The front bell closes the drive end of a stepper motor, carries its front bearing and bolts it to the machine. Stations run rearward from the mounting face, in mm.

- Machine: 110 square flange, pilot 85 h7, 4 high; four 9 holes on a 132 circle, on the diagonals. M8 screws are tightened from behind: keep 10 radius free.
- Housing: front face at 18.5, bore 97 H6, sealed.
- Four M5 tie screws at (28.5, 48) and each quarter turn; head seats at 6.5.
- Bearing 52 outside, from 6 to 21, held both ways, no creep when hot, its seat true within 0.02 to the spigot that enters the housing bore. The spigot may have up to 0.04 of play there; the rotor's air gap is 0.15.
- Shaft seal 47 outside, from −3 to 4.
- Winding end: reaches forward to 14, between radii 31.8 and 45. Rotor cores start at 29.
- Loads: 513 N radial at the bearing, 20 N m, 10 kg motor.
- 85 °C, IP54. 5,000 a year.

The flange has to be stiff, so it is 12 mm thick. That section suits A356 in a gravity die; pressure casting would risk pores in it. Spigot and bearing seat are turned in one chucking, which holds the 0.02 mm. The spigot, 96.99 js6, has up to 0.04 mm of play in the housing, so the bearing's seat can sit 0.03 mm off the bore's axis. With all the motor's other errors at their worst, that takes 0.126 of the 0.15 mm air gap.

Seal and bearing share one stepped bore. A 2 mm lip between them, 44 mm in diameter, stops the bearing forward. A groove of 55 × 2.15 mm takes a circlip behind it. A second groove in the seat holds an O-ring that keeps the outer ring from turning.

Behind the flange the body is a cross with 71 mm arms, which leaves 11 mm beside each mounting screw. The tie heads sink into 10 mm counterbores in the mounting face.

Four pockets in the pilot, between 59 and 76 mm, take out thick metal. They end at 7.5 mm and the winding room behind them starts at 11.5, so 4 mm of wall remains there. Farther out the room reaches forward to 4, and the wall beside the pockets is 3.4 mm. The spigot is 6 mm long, with an O-ring groove 1.5 mm deep.

The part in build123d (millimetres):

```python
"""Front bell."""

import math
from build123d import *

FRAME = 110
ARM = 71  # width of the four arms of the body's cross section
ARM_R = 1.5
FLANGE_T, FLANGE_R = 12, 5
BELL_L = 18.5
PILOT_D, PILOT_H = 85, 4  # mounting face of the 110 frame: pilot 85 h7, four holes on a 132 circle
BOLT_CIRCLE, BOLT_HOLE, BOLT_CHAMFER = 132, 9, 1.2
TIE_X, TIE_Y = 28.5, 48  # tie screws, in a pinwheel
TIE_HOLE = 5.5
TIE_SINK_D, TIE_SINK = 10, 6.5
STOCK = 1
CAST_R = 1.5
DRAFT, CORE_DRAFT = 1.2, 2.5
LEAD_IN = 0.5
FRONT_REGISTER = 97
SPIGOT_L = 6
SPIGOT_PLAY = 0.01
SPIGOT_BORE = 91.2
O_DEPTH = 1.5
O_WIDTH = 2.7
O_AT = 1.5
CREEP_DEPTH = 1.25
CREEP_W = 2
POCKET_IN, POCKET_OUT = 59, 76
POCKET_FLOOR, FRONT_FLOOR, RELIEF_FLOOR = 7.5, 11.5, 4
RIBS, RIB_T, RIB_SUNK = 4, 3, 1.5
SEAL_D, SEAL_W, SEAL_AT, SEAL_CHAMFER = 47, 7, -3, 1
LIP_D = 44
FRONT_BEARING, FRONT_BEARING_AT = (25, 52, 15), 6  # 6205
FRONT_HUB_END = 27.5
BORE_GROOVE_D = 55
BORE_GROOVE_W = 2.15
FRONT_CREEP_AT = FRONT_BEARING_AT + (FRONT_BEARING[2] - CREEP_W) / 2
COLLAR_AT = FRONT_BEARING_AT + FRONT_BEARING[2]
NOTCH_FLAT = 53.7  # from the axis to the flat in each notch


def lean(depth, angle=CORE_DRAFT):
    return depth * math.tan(math.radians(angle))


def polar(radius, angle):
    return turned((radius, 0), angle)


def turned(point, angle):
    """A point, with its corner radius if it has one, turned about the axis."""
    c, s = math.cos(math.radians(angle)), math.sin(math.radians(angle))
    return (point[0] * c - point[1] * s, point[0] * s + point[1] * c, *point[2:])


TIES = [turned((TIE_X, TIE_Y), 90 * k) for k in range(4)]
BOLTS = [polar(BOLT_CIRCLE / 2, 45 + 90 * k) for k in range(4)]


def outline(corners, plane=Plane.XY):
    """A face through corners (x, y) or (x, y, radius)."""
    with BuildSketch(plane) as face:
        Polygon(*[c[:2] for c in corners], align=None)
        for x, y, radius in (c for c in corners if len(c) == 3):
            fillet(face.vertices().sort_by_distance((x, y, 0))[0], radius)
    return face.sketch


def section(corners):
    """A half section (radius, z), to revolve about Z."""
    return outline(corners, Plane.XZ)


def cross(z):
    """The bell's outline at z: four arms, and a flat across each notch."""
    half, arm, flat = FRAME / 2, ARM / 2, NOTCH_FLAT * math.sqrt(2) - ARM / 2
    quarter = [(half, arm, ARM_R), (flat, arm, 1), (arm, flat, 1), (arm, half, ARM_R)]
    return outline([turned(c, 90 * k) for k in range(4) for c in quarter], Plane.XY.offset(z))


def spigot_edge(register, root, way, play=SPIGOT_PLAY, depth=O_DEPTH):
    """The turned outside of a spigot, from its root to its tip: O-ring groove and lead-in."""
    r, groove = (register - play) / 2, register / 2 - depth
    steps = [(r, 0), (r, O_AT), (groove, O_AT), (groove, O_AT + O_WIDTH), (r, O_AT + O_WIDTH), (r, SPIGOT_L - LEAD_IN), (r - LEAD_IN, SPIGOT_L)]
    return [(x, root + way * z) for x, z in steps]


def creep_groove(seat, station):
    return [(seat, station), (seat + CREEP_DEPTH, station), (seat + CREEP_DEPTH, station + CREEP_W), (seat, station + CREEP_W)]


def front_bell_casting():
    nose, face, back, tip, hub = -PILOT_H - STOCK, -STOCK, BELL_L + STOCK, BELL_L + SPIGOT_L + STOCK, FRONT_HUB_END + STOCK
    pilot, spigot, room, boss = PILOT_D / 2 + STOCK, FRONT_REGISTER / 2 + STOCK, SPIGOT_BORE / 2, POCKET_IN / 2
    seal, lip, seat = SEAL_D / 2 - STOCK, LIP_D / 2 - STOCK, FRONT_BEARING[1] / 2 - STOCK
    seal_floor, seat_floor = SEAL_AT + SEAL_W - STOCK, FRONT_BEARING_AT + STOCK
    pocket = lean(POCKET_FLOOR - nose)
    with BuildPart() as pockets:
        revolve(section([(boss, nose), (boss + pocket, POCKET_FLOOR), (POCKET_OUT / 2 - pocket, POCKET_FLOOR), (POCKET_OUT / 2, nose)]), Axis.Z)
        rib = [(-RIB_T / 2, RIB_SUNK - PILOT_H), (RIB_T / 2, RIB_SUNK - PILOT_H), (RIB_T / 2 + pocket, POCKET_FLOOR + 1), (-RIB_T / 2 - pocket, POCKET_FLOOR + 1)]
        for k in range(RIBS):
            extrude(outline(rib, Plane.YZ.rotated((0, 0, 45 + 360 / RIBS * k))), amount=POCKET_OUT, both=True, mode=Mode.SUBTRACT)
        fillet(pockets.edges().group_by(Axis.Z)[-1], CAST_R)
    with BuildPart() as bell:
        with BuildSketch(Plane.XY.offset(face)):
            RectangleRounded(FRAME, FRAME, FLANGE_R)
        extrude(amount=FLANGE_T - face, taper=DRAFT)
        extrude(cross(face), amount=back - face, dir=(0, 0, 1), taper=DRAFT)
        revolve(section([(0, nose), (pilot, nose), (pilot + lean(PILOT_H), face, CAST_R), (spigot + 2, face), (spigot + 2, back),
                         (spigot + lean(SPIGOT_L), back, CAST_R), (spigot, tip), (boss + 1, tip), (boss + 1, hub), (0, hub)]), Axis.Z)
        relief = POCKET_OUT / 2 + 3
        winding_room = [(boss, hub), (boss + lean(hub - FRONT_FLOOR), FRONT_FLOOR, 1.5), (relief - lean(FRONT_FLOOR - RELIEF_FLOOR), FRONT_FLOOR, 1.5), (relief, RELIEF_FLOOR, CAST_R),
                        (room - lean(tip - RELIEF_FLOOR, 2), RELIEF_FLOOR, CAST_R), (room, tip), (room, hub)]
        revolve(section(winding_room), Axis.Z, mode=Mode.SUBTRACT)
        core = [(0, nose), (seal, nose), (seal - lean(seal_floor - nose), seal_floor, 1), (lip - 0.2, seal_floor), (lip, seat_floor),
                (seat - lean(hub - seat_floor, 2.1), seat_floor, CAST_R), (seat, hub), (0, hub)]
        revolve(section(core), Axis.Z, mode=Mode.SUBTRACT)
        add(pockets.part, mode=Mode.SUBTRACT)
    return bell.part


def front_bell_bore():
    """Seal seat, lip, bearing seat with its O-ring groove, and circlip groove, from front to rear."""
    seal, lip, seat, groove = SEAL_D / 2, LIP_D / 2, FRONT_BEARING[1] / 2, BORE_GROOVE_D / 2
    return [(seal + SEAL_CHAMFER * 1.5, -PILOT_H), (seal, SEAL_CHAMFER - PILOT_H), (seal, SEAL_AT + SEAL_W), (lip, SEAL_AT + SEAL_W), (lip, FRONT_BEARING_AT), (seat, FRONT_BEARING_AT),
            *creep_groove(seat, FRONT_CREEP_AT), (seat, COLLAR_AT), (groove, COLLAR_AT), (groove, COLLAR_AT + BORE_GROOVE_W), (seat, COLLAR_AT + BORE_GROOVE_W), (seat, FRONT_HUB_END - LEAD_IN), (seat + LEAD_IN, FRONT_HUB_END)]


pilot, nose, tip = PILOT_D / 2, -PILOT_H, BELL_L + SPIGOT_L
finished = [*front_bell_bore(), (POCKET_OUT / 2, FRONT_HUB_END), (POCKET_OUT / 2, tip), *spigot_edge(FRONT_REGISTER, BELL_L, 1)[::-1],
            (FRAME, BELL_L), (FRAME, 0), (pilot, 0), (pilot, nose + LEAD_IN), (pilot - LEAD_IN, nose)]
with BuildPart() as bell:
    add(front_bell_casting())
    revolve(section(finished), Axis.Z, mode=Mode.INTERSECT)
    with Locations(Plane.XY.rotated((180, 0, 0))):
        with Locations(*[(x, -y) for x, y in BOLTS]):
            CounterSinkHole(BOLT_HOLE / 2, BOLT_HOLE / 2 + BOLT_CHAMFER, FLANGE_T, 90)
        with Locations(*[(x, -y) for x, y in TIES]):
            CounterBoreHole(TIE_HOLE / 2, TIE_SINK_D / 2, TIE_SINK, BELL_L)

result = bell.part
```
